A robot's distance sensor turns with the case of a 9 g servo that stands upside down. This part is the right half of the mount that joins them. Datum: pan axis at the spline's tip; x forward, y up, z right from the middle plane, in mm.

- Servo: 12.2 wide, x −6 to 17, y 7.3 to 30. Its tabs reach 4.5 further at both ends, y 11.6 to 14.1.
- The left half closes at z 0. Its 2.2 x 13 tapping screws arrive at (−9.6, 17.2) and (20.6, 17.2).
- Sensor board: 45 wide, y 12 to 32, back at x 25.6, with chips 1.6 deep within 6 of the middle. Wire ties 1.1 thick hold it.
- A later tilt stage needs a 7 bore at (28.5, 37.5), from z 14.5 outward, and 1.5 holes at (21.5, 38) and (17.5, 38).
- Stay above y 7.
- Handling: 5 N on this half.
- 5,000 a year.

The servo's tabs are the only features that can lock it in height, so the half is a box with slots for them, split at the middle plane. It is moulded in ABS. Each slot is 0.1 mm wider than the tab above and below. The face stops 0.1 mm short of the split, so the screws squeeze the servo. They cut their thread in 1.7 mm pilots.

A shelf, 1.46 mm thick at the box and 1.69 mm at the cheek, runs outward to a 2 mm cheek that carries the tilt bore and the two small holes. The cheek's front edge is the seat for the sensor board. It stands 1.6 mm ahead of the box, which gives the chips their room. A window in the cheek lets the tie pass.

With 5 N sideways at the top of the tilt bore's eye, 18 mm above the window's foot, the remaining section of about 10 mm³ sees 9 MPa. The box's top and underside lean 3°, since the mould's halves shut along them.

The model, in build123d:

```python
"""Right cradle."""

import math
from build123d import *

DRAFT = 1
FINE_DRAFT = 0.6
SHUT_DRAFT = 3  # of faces along which the halves of a mould shut on each other
SERVO_W = 12.2
SERVO_REAR = -6
SERVO_FRONT = 17
LUG_Z = 11.6
LUG_T = 2.5
LUG_OUT = 4.5
CRADLE_REAR, CRADLE_FRONT, CRADLE_LOW, CRADLE_TOP, CRADLE_SIDE, CRADLE_R = -13, 24, 9.8, 21.5, 8, 1.5
CRADLE_PLAY, SHELF_T, CHEEK_IN, CHEEK_T, CHEEK_SET = 0.1, 1.8, 14.5, 2, 0.2
CRADLE_NIP = 0.1  # each half ends this short of the split, so that the screws squeeze the servo
CRADLE_SCREWS = ((-9.6, 17.2), (20.6, 17.2))
CRADLE_PILOT = 1.7
EYE_AT, EYE_D, EYE_BORE, EYE_OUT, KNEE = (28.5, 37.5), 10, 7, 2.5, (13, 41)
CHEEK_WINDOW = ((-1, 24.5), (18.5, 24.5), (18.5, 35.5), (13.5, 35.5))
LINK_HOLES, LINK_HOLE_D = ((21.5, 38), (17.5, 38)), 1.5
SONAR_CHIP = 1.6
SONAR_BACK = CRADLE_FRONT + SONAR_CHIP
STANDING = (Align.CENTER, Align.CENTER, Align.MIN)


def slope(height, angle=DRAFT):
    return height * math.tan(math.radians(angle))


def cradle_underside(z):
    """The point y, z on the underside of the box round the servo."""
    return CRADLE_LOW + slope(z - CRADLE_NIP, SHUT_DRAFT), z


def cradle_top(z):
    """The point y, z on the top of that box and of the shelf."""
    return CRADLE_TOP - slope(CHEEK_IN - z, SHUT_DRAFT), z


def cradle_half(screw_hole):
    """What both halves share: x forward, y up, z outward from the split."""
    middle, length, out = (CRADLE_REAR + CRADLE_FRONT) / 2, CRADLE_FRONT - CRADLE_REAR, CHEEK_IN + CHEEK_T
    under, brow, servo = CRADLE_TOP - SHELF_T, EYE_AT[1] + EYE_D / 2, SERVO_W / 2
    lean = slope(servo, FINE_DRAFT)
    with BuildPart() as half:
        with BuildSketch():
            with Locations((middle, CRADLE_TOP)):
                Rectangle(length, length)
        extrude(amount=out, taper=FINE_DRAFT)
        with BuildSketch(Plane.YZ):  # the box round the servo and the shelf above it; top and underside lean, since the mould shuts along them
            Polygon(cradle_underside(CRADLE_NIP), cradle_top(CRADLE_NIP), cradle_top(CHEEK_IN), (CRADLE_TOP, out), (under + slope(out - CRADLE_SIDE), out), (under, CRADLE_SIDE), cradle_underside(CRADLE_SIDE), align=None)
        extrude(amount=length, both=True, mode=Mode.INTERSECT)
        fillet(half.edges().group_by(Axis.Y)[1], CRADLE_R)
        with BuildSketch(Plane.XY.offset(CHEEK_IN)):  # the cheek, with the eye of a tilt stage; the ties draw the sensor board flat against its front edge
            Polygon((CRADLE_REAR + CHEEK_SET, CRADLE_TOP), (SONAR_BACK, CRADLE_TOP), (SONAR_BACK, EYE_AT[1]), EYE_AT, (EYE_AT[0] - 0.5, brow), KNEE, align=None)
            with Locations(EYE_AT):
                Circle(EYE_D / 2)
            with BuildSketch(mode=Mode.SUBTRACT) as window:
                Polygon(*CHEEK_WINDOW, align=None)
                fillet(window.vertices(), 0.6)
        extrude(amount=CHEEK_T)
        for reach, low, high in ((0, 0, brow), (LUG_OUT + 0.2, LUG_Z - CRADLE_PLAY, LUG_Z + LUG_T + CRADLE_PLAY)):  # seat of a 9 g servo, and slots for its lugs
            with BuildSketch():
                with Locations(((SERVO_REAR + SERVO_FRONT) / 2, (low + high) / 2)):
                    Rectangle(SERVO_FRONT - SERVO_REAR + 2 * (reach + CRADLE_PLAY + lean), high - low + 2 * lean)
            extrude(amount=servo, taper=FINE_DRAFT, mode=Mode.SUBTRACT)
        with Locations(*CRADLE_SCREWS):
            Cylinder(screw_hole / 2, CRADLE_SIDE, align=STANDING, mode=Mode.SUBTRACT)
    return half.part


with BuildPart() as cradle:
    add(cradle_half(CRADLE_PILOT))
    with BuildSketch(Plane.XY.offset(CHEEK_IN + CHEEK_T)):
        with Locations(EYE_AT):
            Circle(EYE_D / 2)
    extrude(amount=EYE_OUT, taper=DRAFT)
    with BuildSketch(Plane.XY.offset(CHEEK_IN)):
        with Locations(EYE_AT):
            Circle(EYE_BORE / 2)
    extrude(amount=CHEEK_T + EYE_OUT, taper=-FINE_DRAFT, mode=Mode.SUBTRACT)
    with Locations(*((x, y, CHEEK_IN) for x, y in LINK_HOLES)):
        Cylinder(LINK_HOLE_D / 2, CHEEK_T, align=STANDING, mode=Mode.SUBTRACT)

result = cradle.part
```
